A gear motor inside a toy rover's receiver drives one gear on each side. The axle wanted here links motor and gear, and is pushed in from outside after the receiver is in place. Distances run outward from the motor's output face.

- Motor: cross-shaped socket, 5.9 mm deep on the shallower side, gripping beyond 3 mm.
- Bearing: a plain 7.6 mm hole from 10.2 to 20 mm. The axle must pass through it on the way in.
- Gear: cross-shaped bore from 22.7 to 29.7 mm.
- A fixed peg's tip stands at 30.2 mm.
- Both cross bores: 7.28 mm across, slots 1.94 mm.
- The axle must not press on the socket's floor.
- Torque up to 0.073 N m, gear load about 8 N, 90 rpm, dry.

Make 60,000 a year, the same for both sides.

The axle needs a stop at the motor, yet everything on it must pass a 7.6 mm hole. A projecting collar is therefore ruled out. Instead, the spaces between the cross's arms are filled for 2 mm, which makes a round shoulder of the same 7.35 mm diameter. It cannot enter the cross-shaped socket, so it stops on the output's face.

Beyond the shoulder, 5.8 mm enters the motor and stays 0.1 mm off the shallower floor. The overall length of 35.5 mm brings the other end flush with the gear's bore at 29.7 mm, 0.5 mm short of the fixed peg.

The arms are 2 mm thick and press into the 1.94 mm slots. Torsion at the limit gives 73 × 2 / 34 = 4.3 MPa. Acetal takes that and runs dry in the bearing. It is moulded with the parting along two arms and gated at the end, clear of the bearing length.

The model, in CadQuery:

```python
"""Drive axle. Its shoulder, which passes the holes, stops on the gear motor's output.
z runs outward from the end inside the motor; the output's face lies at z = 5.8."""

import cadquery as cq

RUN_D = 7.35
ARM_W = 2
COLLAR = 2
DRIVE_AXLE, DRIVE_STUB = 35.5, 5.8  # its length, and what lies beyond its shoulder
UP = (True, True, False)

# the cross and its collar, left square and oversize
section = (
    cq.Workplane("XY")
    .box(RUN_D + 1, ARM_W, DRIVE_AXLE, centered=UP)
    .union(cq.Workplane("XY").box(ARM_W, RUN_D + 1, DRIVE_AXLE, centered=UP))
    .union(
        cq.Workplane("XY", origin=(0, 0, DRIVE_STUB))
        .box(RUN_D + 1, RUN_D + 1, COLLAR, centered=UP)
    )
)

# the round rod that bounds them, chamfered at both ends
result = (
    cq.Workplane("XY")
    .circle(RUN_D / 2)
    .extrude(DRIVE_AXLE)
    .faces("<Z or >Z")
    .edges()
    .chamfer(0.5)
    .intersect(section)
)
```
